A spraying drone stands on two landing frames; this is the right one, 3,000 a year. Datum: the floor under the aircraft's middle, x to the right as seen from in front, y aft.

Two sockets under the body take its ends. They are bored 28.3 mm, 40 deep, and their blind ends lie at x 186: the front one at y −403, z 452, the rear one at y 336, z 610. Both axes lean 12° from upright, tops forward. An M6 bolt crosses each, fore and aft, 16 mm from the blind end.

Rubber pads 6 mm thick go under the feet and need 44 mm of straight each. Put the feet at least 200 mm out from the middle and 850 mm apart lengthways. Between them the frame must clear a ridge 100 mm high. Cross tubes are clamped on at heights 262 and 290. A toe step of 6 mm aluminium sheet is TIG-welded to the front of the frame, 80 mm up.

The full 148 kg may land on one foot. Mud and chemicals are normal.

One continuous tube does the whole job, with no joint between the two sockets. It is 28 mm outside with a 3 mm wall, in 6061. It is bent soft, in temper T4, and then aged to T6, because the bends are tight for hardened tube.

All eight bends have a radius of 70 mm, so one bending die serves. The feet stand 238 mm out and about 950 mm apart. Each keeps a straight of at least 49 mm for its pad. Between them the tube rises to a centre height of 125 mm, which leaves 111 mm under it.

The rear foot is worst, 174 mm behind its socket's mouth and 52 mm further out, which makes a lever of 182 mm. With 1452 N on that leg alone, it makes 264 N m. With a 2 mm wall, that over 992 mm³ is 266 MPa, and the aged tube is only sure to stand 240: the leg could stay bent. The 3 mm wall gives 1334 mm³ and 198 MPa, for 0.44 kg more. It still needs a test.

The toe step must be welded on before the tube is aged. Its weld lies 97 mm ahead of the front foot, where the same load gives 141 N m, or 106 MPa with the 3 mm wall. Tube that is welded after ageing yields at about that. The model is of the tube alone: the toe step is a part of its own.

The ends run straight into the sockets, each with a 6.6 mm cross hole for its bolt.

The part in CadQuery (millimetres):

```python
"""Right landing frame."""

import cadquery as cq

CLEAR = {3: 3.4, 4: 4.5, 5: 5.5, 6: 6.6, 8: 8.5}
FRAME_CENTRE, FRAME_SLOPE = (0, -42, 572), 12
BEAM_Y, BEAM_H = 375, 72
TOP = BEAM_H / 2
LEG_D = 28
LEG_WALL = 3  # 2 could stay bent with the full weight on the rear foot
LEG_R = 70
LEG_AT = (186, -3)
LEG_KNEE = -112
LEG_BOLT_Z = -58
SOLE = 6
FOOT_X, FOOT_ROWS, SKID_X, SKID_Z, SKID_ROWS = 238, (-575, -385, 470, 668), 226, 125, (-215, 335)
NORTH = cq.Location((0, 0, 0), (1, 0, 0), -90)
FRAME = cq.Location(FRAME_CENTRE, (1, 0, 0), FRAME_SLOPE)
NOSE = FRAME * cq.Location((0, -BEAM_Y, 0))
TAIL = FRAME * cq.Location((0, BEAM_Y, 0), (0, 0, 1), 180)


def point(frame, *at):
    return cq.Vector(*(frame * cq.Location(at)).toTuple()[0])


def bent_path(corners, r):
    return cq.Wire.makePolygon(corners).fillet(r)


def bent_tube(corners, r, d, wall):
    return (
        cq.Workplane(cq.Plane(origin=corners[0], normal=corners[1] - corners[0]))
        .circle(d / 2)
        .circle(d / 2 - wall)
        .sweep(bent_path(corners, r), transition="transformed")
    )


def leg_corners(side):
    """The corners of a landing frame's centre line, from the front socket to the rear one."""
    x, y, low = LEG_AT[0], LEG_AT[1] - BEAM_Y, SOLE + LEG_D / 2
    front = [point(FRAME, x, y, z) for z in (-TOP - 6, LEG_KNEE)]
    rear = [point(FRAME, x, -y, z) for z in (LEG_KNEE, -TOP - 6)]
    feet = [cq.Vector(FOOT_X, y, low) for y in FOOT_ROWS]
    skid = [cq.Vector(SKID_X, y, SKID_Z) for y in SKID_ROWS]
    return [cq.Vector(side * p.x, p.y, p.z) for p in (*front, *feet[:2], *skid, *feet[2:], *rear)]


def leg_bolts(side):
    return [
        beam * cq.Location((way * side * LEG_AT[0], LEG_AT[1], LEG_BOLT_Z)) * NORTH
        for beam, way in ((NOSE, 1), (TAIL, -1))
    ]


side = 1

frame = bent_tube(leg_corners(side), LEG_R, LEG_D, LEG_WALL)
for p in leg_bolts(side):
    frame = frame.cut(cq.Workplane(cq.Plane(p)).circle(CLEAR[6] / 2).extrude(LEG_D, both=True))

result = frame
```
